Design the middle section of an underwater vehicle's side pod, one pattern for both sides. Measure forward from the pod's seam, on its axis.

- **Tail cone, behind:** 57 mm outside; 51.9 mm sealing spigot, M50 × 1.5 thread from +10 to +18. It clamps a 47.45 mm motor plate between +18 and +24; a 3 mm dowel, 17 mm off axis toward the hull, stops it turning (0.9 N m).
- **Lamp dome, in front:** seats at +83; 52 mm seal bore, female M50 × 1.5 from +92 to +101.
- **Lamp plate:** seats at +102, with a 28.9 mm spigot 3 mm long and two M2.5 screws 17.5 mm off axis.
- **Hull joint, at +51:** a 38 mm ring seats 21 mm from the axis. A 28 mm boss enters 1.5 mm, with two M4 screws 14 mm apart lengthwise, a 3 mm dowel 8.5 mm forward of the joint's centre and 7 mm below it (above it to starboard), and two 7.5 mm wire passages, 7.5 mm above and below the centre.

Sea water, 3.0 MPa. A 75 N knock can act 232 mm behind the joint. 600 a year.

Most of this piece is round, so I turn it from 6061-T6, then mill the inner room and side port and hard anodise it.

The outside is 57 mm, flush with the cone. The wall is thinnest over the cone's seal, 2.5 mm, where 3.0 MPa gives 34 MPa of hoop stress. The general bore is 45 mm.

Toward the hull the wall stays thick: its inner face is a flat 11 mm from the axis. Below the boss's recess that leaves 8 mm of metal for the M4 threads, the wire passages and the dowel that helps to resist the knock. The motor's dowel sits in the same thick wall and carries 0.9 / 0.017 = 53 N.

At the front, a 6 mm end wall with a 29 mm opening centres the lamp plate, takes its screws and carries its heat into the pod. An O-ring groove and an M50 × 1.5 thread outside take the dome.

CAD program (CadQuery, mm):

```python
"""Thruster tube.

z runs forward from the seam, and the hull lies toward -x. SPACER_X and SEAM_X are counted from the hull's middle.
"""

import math
import cadquery as cq

SIDES = (1, -1)  # port, starboard
EDGE = 0.4  # edge break
LEAD_IN = 0.8  # chamfer that a seal or a thread passes
FIT = 0.1  # play of a spigot, on the diameter
GROOVE_W = 2.1
GROOVE_DEEP = 1.15
PIN_D = 3
PIN_L = 8
PIN_TIGHT, PIN_EASY = PIN_D - 0.02, PIN_D + 0.03  # their reamed holes in metal
SPACER_X = 46
POD_FLAT = 21
SPACER_D = 38
BOSS_D = 28
BOSS_SEAT = 2
BOSS_PIN = (8.5, 7)
POD_SCREW_PITCH, WIRE_HOLE_D, WIRE_HOLE_AT = 14, 7.5, 7.5
POD_D = 57
SEAM_X = -5
TUBE_L = 83
POD_SEAL_D, POD_SEAL_L, POD_THREAD, POD_THREAD_L, RELIEF = 52, 8, 50, 8, 3  # M50 x 1.5
POD_BORE, POD_ROOM, POD_WALL_AT, POD_CORNER = 45, (27, 80), 11, 10.5  # the wall stays thick only toward the hull
LAMP_ROOM_D = 42
LAMP_ROOM = (78, 96)
LAMP_SEAT_D = 29
SEAM_GAP = 0.3  # the cone seats on the motor mount, not on the tube's end
POD_JOINT = POD_SEAL_L + POD_THREAD_L + RELIEF
MOUNT_D = 47.5
MOUNT_T = 6
MOUNT_PIN_R = 17
MOUNT_PIN_IN = 5.5
MOTOR_FACE = 1 - POD_JOINT  # the end of the cone's spigot
LAMP_SCREW_R = 17.5
LAMP_HOLES = [(s * LAMP_SCREW_R, 0) for s in SIDES]
TUBE_END = TUBE_L + POD_JOINT


def groove(d, floor, middle, width):
    """The corners of a groove in a diameter, in the order of rising z."""
    return (d, middle - width / 2), (floor, middle - width / 2), (floor, middle + width / 2), (d, middle + width / 2)


def pod_room():
    half_flat = math.sqrt((POD_BORE / 2) ** 2 - POD_WALL_AT ** 2)
    return (
        cq.Workplane("XY", origin=(0, 0, POD_ROOM[0]))
        .moveTo(-POD_WALL_AT, -half_flat)
        .threePointArc((POD_BORE / 2, 0), (-POD_WALL_AT, half_flat))
        .close()
        .extrude(POD_ROOM[1] - POD_ROOM[0])
        .edges("|Z")
        .fillet(POD_CORNER)
    )


seal, relief, seat = POD_SEAL_D - FIT, POD_THREAD - 2.4, MOUNT_T - MOTOR_FACE

# half the section, through corners (diameter, z)
section = [
    (POD_SEAL_D, SEAM_GAP + LEAD_IN), (POD_SEAL_D + 2 * LEAD_IN, SEAM_GAP),
    (POD_D - 2 * EDGE, SEAM_GAP), (POD_D, SEAM_GAP + EDGE),
    (POD_D, TUBE_L - EDGE), (POD_D - 2 * EDGE, TUBE_L),
    (seal, TUBE_L),
    *groove(seal, POD_SEAL_D - 2 * GROOVE_DEEP, TUBE_L + POD_SEAL_L / 2, GROOVE_W),
    (seal, TUBE_L + POD_SEAL_L), (relief, TUBE_L + POD_SEAL_L),
    (relief, TUBE_END - POD_THREAD_L), (POD_THREAD, TUBE_END - POD_THREAD_L),
    (POD_THREAD, TUBE_END - 1), (POD_THREAD - 2, TUBE_END),
    (LAMP_SEAT_D + 2 * EDGE, TUBE_END), (LAMP_SEAT_D, TUBE_END - EDGE),
    (LAMP_SEAT_D, LAMP_ROOM[1]), (LAMP_ROOM_D, LAMP_ROOM[1]),
    (LAMP_ROOM_D, LAMP_ROOM[0]), (2 * POD_WALL_AT - 2, LAMP_ROOM[0]),
    (2 * POD_WALL_AT - 2, POD_ROOM[0]), (POD_BORE, POD_ROOM[0]),
    (POD_BORE, seat), (MOUNT_D, seat), (MOUNT_D, POD_JOINT),
    (POD_THREAD + 0.6, POD_JOINT), (POD_THREAD + 0.6, POD_JOINT - RELIEF),
    (POD_THREAD, POD_JOINT - RELIEF), (POD_THREAD, POD_SEAL_L), (POD_SEAL_D, POD_SEAL_L),
]
tube = (
    cq.Workplane("XZ")
    .polyline([(d / 2, z) for d, z in section])
    .close()
    .revolve(360, (0, 0, 0), (0, 1, 0))
    .cut(pod_room())
)

# the seat of the spacer, with x forward and z toward the hull
spacer = cq.Workplane(cq.Plane(origin=(-POD_FLAT, 0, SPACER_X - SEAM_X), xDir=(0, 0, 1), normal=(-1, 0, 0)))
tube = tube.cut(spacer.circle((SPACER_D + 0.2) / 2).extrude(POD_D))
tube = (
    tube.copyWorkplane(spacer)
    .pushPoints([(0, 0)])
    .hole(BOSS_D + FIT, BOSS_SEAT)
    .pushPoints([(0, s * WIRE_HOLE_AT) for s in SIDES])
    .hole(WIRE_HOLE_D, POD_FLAT - 3)
    .pushPoints([(BOSS_PIN[0], -BOSS_PIN[1])])
    .hole(PIN_EASY, BOSS_SEAT + PIN_L / 2)
    .pushPoints([(s * POD_SCREW_PITCH / 2, 0) for s in SIDES])
    .hole(4, POD_FLAT - POD_WALL_AT)  # M4
)

# the pin of the motor mount
mount = cq.Workplane(cq.Plane(origin=(0, 0, POD_ROOM[0]), xDir=(1, 0, 0), normal=(0, 0, -1)))
tube = tube.copyWorkplane(mount).pushPoints([(-MOUNT_PIN_R, 0)]).hole(PIN_TIGHT, MOUNT_PIN_IN)

# the lamp's screws, M2.5
lamp = cq.Workplane("XY", origin=(0, 0, TUBE_END))
tube = tube.copyWorkplane(lamp).pushPoints(LAMP_HOLES).hole(2.5, TUBE_END - LAMP_ROOM[1])

result = tube
```
